- Body-side half of the cover on a robot's right upper arm. Indoors, in view, no load but touch; 2 a year.
- Origin where the arm's sideways-lift axis (along x, forward) crosses the arm's own axis; y toward the body, z up.
- The outer half meets it at y 0.
- The elbow's cover, 52 mm in radius, starts at z −178.5 and twists against it.
- The shoulder's cover is a barrel of 46 mm radius round x. The arm swings about it, from 10° inward to 110° outward. The barrel is cut away from x 7 to 48, and this gap should look closed.
- Toward the body, the shoulder's cover widens to a hub of 67 mm radius round y, from y 57 to 66. The chest's ring, of 75 mm radius, starts at y 67. The arm must clear both at 10° inward.
- In that gap, a reducer and its hub need 40 mm radius free.
- Inside the arm: a drive of 35 mm radius, with a circuit board and cables round it.
- M3 threads at x ±8, y 35, z −89, facing the body.

This half is a piece of tube with part of a ring grown onto it, and it has undercuts. Powder-printed PA12 needs neither mould nor supports for that. It is smoothed and painted.

The tube has 52 mm radius, flush with the elbow's cover, and a 2.5 mm wall. That leaves 14.5 mm round the drive for board and cables. It ends at z −177.5, 1 mm from the elbow's cover.

Its top slopes down toward the body, to about z −84, and keeps 1.5 mm off the barrel. With the arm 10° inward, the slope leaves 2 mm to the shoulder's hub and 1 mm to the chest's ring.

A lug from x 8 to 47 closes the lower part of the barrel's gap on this side, with 1 mm seams. It has the barrel's 46 mm radius outside and is open inside 40 mm for the reducer. The gap looks closed only while the arm hangs, because the lug turns with the arm. Its end then lies 45° toward the body from straight down; at 110° outward it lies 65° beyond, and the gap is open from below. The cables come in through that opening. So the brief is missed once the arm lifts. A longer lug would bar the cables' way; instead, a strip of black stretch cloth must be added below them, bonded inside the lug's end and held inside the shoulder's cover with hook-and-loop tape. The lug's end travels 96 mm over the whole swing (46 mm radius, 120°), so the strip's length is still to be tried with the cables in, from 10° inward to 110° outward.

Two sunk posts bring the M3 screws down to the frame and hide their heads.

CAD program (CadQuery, mm):

```python
"""Upper arm inner right."""

import math
import cadquery as cq

UPPER_L = 170
WALL, SEAM = 2.5, 1.0
POST_D, POST_BORE, POST_FLOOR = 11, 6.5, 3        # a cover's sunk screw post
ARM_R = 52
BARREL_R = 46
LUG_X = (8, 47)
UPPER_SEAM = 178
CLEAR = {3: 3.4}
FAR = 600

CARTRIDGE_LENGTH = 30 + 46
FOOT_T = 10
UPPER_HALF = 35
UPPER_FOOT = CARTRIDGE_LENGTH - UPPER_L
UPPER_SEATS = [(-8, 0), (8, 0)]


def boss(y, d, height):
    """A cylinder on each seat, from y outward."""
    return (
        cq.Workplane("XZ", origin=(0, y, UPPER_FOOT + FOOT_T / 2))
        .pushPoints(UPPER_SEATS)
        .circle(d / 2)
        .extrude(-height)
    )


def upper_arm_form(t):
    """A tube whose top lies round the shoulder's barrel, and the lug that runs in it."""
    drop = t * math.hypot(56, 44) / 56
    shape = [
        (-ARM_R - 6, -200),
        (ARM_R + 6, -200),
        (ARM_R + 6, -89 - drop),
        (2, -45 - drop),
        (-ARM_R - 6, -45 - drop),
    ]
    tube = (
        cq.Workplane("XY", origin=(0, 0, -UPPER_SEAM + SEAM / 2 - t))
        .circle(ARM_R - t)
        .extrude(UPPER_SEAM)
        .intersect(cq.Workplane("YZ").polyline(shape).close().extrude(FAR, both=True))
        .cut(cq.Workplane("YZ").circle(BARREL_R + 1.5 + t).extrude(FAR, both=True))
    )
    lug_w = LUG_X[1] - LUG_X[0] - 2 * t
    lug = cq.Workplane("YZ", origin=(LUG_X[0] + t, 0, 0)).circle(BARREL_R - t).extrude(lug_w)
    stem = (
        cq.Workplane("YZ", origin=(LUG_X[0] + t, 0, -36))
        .rect(48 - 2 * t, 72 - 2 * t)
        .extrude(lug_w)
    )
    return tube.union(lug.union(stem))


# the cover, with its sunk posts
room = upper_arm_form(WALL).cut(boss(UPPER_HALF, POST_D, 150))
cover = (
    upper_arm_form(0)
    .cut(room)
    .cut(boss(UPPER_HALF, CLEAR[3], POST_FLOOR))
    .cut(boss(UPPER_HALF + POST_FLOOR, POST_BORE, 150))
)

cover = cover.cut(cq.Workplane("YZ").circle(BARREL_R - 6).extrude(60))
way_in = [(0, 0), (60, 0), (60, -60)]                # for reducer and cable
cover = cover.cut(cq.Workplane("YZ").polyline(way_in).close().extrude(60))

# the inner half, less its share of the seam
half = cq.Workplane("XY", origin=(0, SEAM / 4, -SEAM / 4)).box(
    200, 100, 200, centered=(True, False, False)
).translate((0, 0, -200))

result = cover.intersect(half)
```
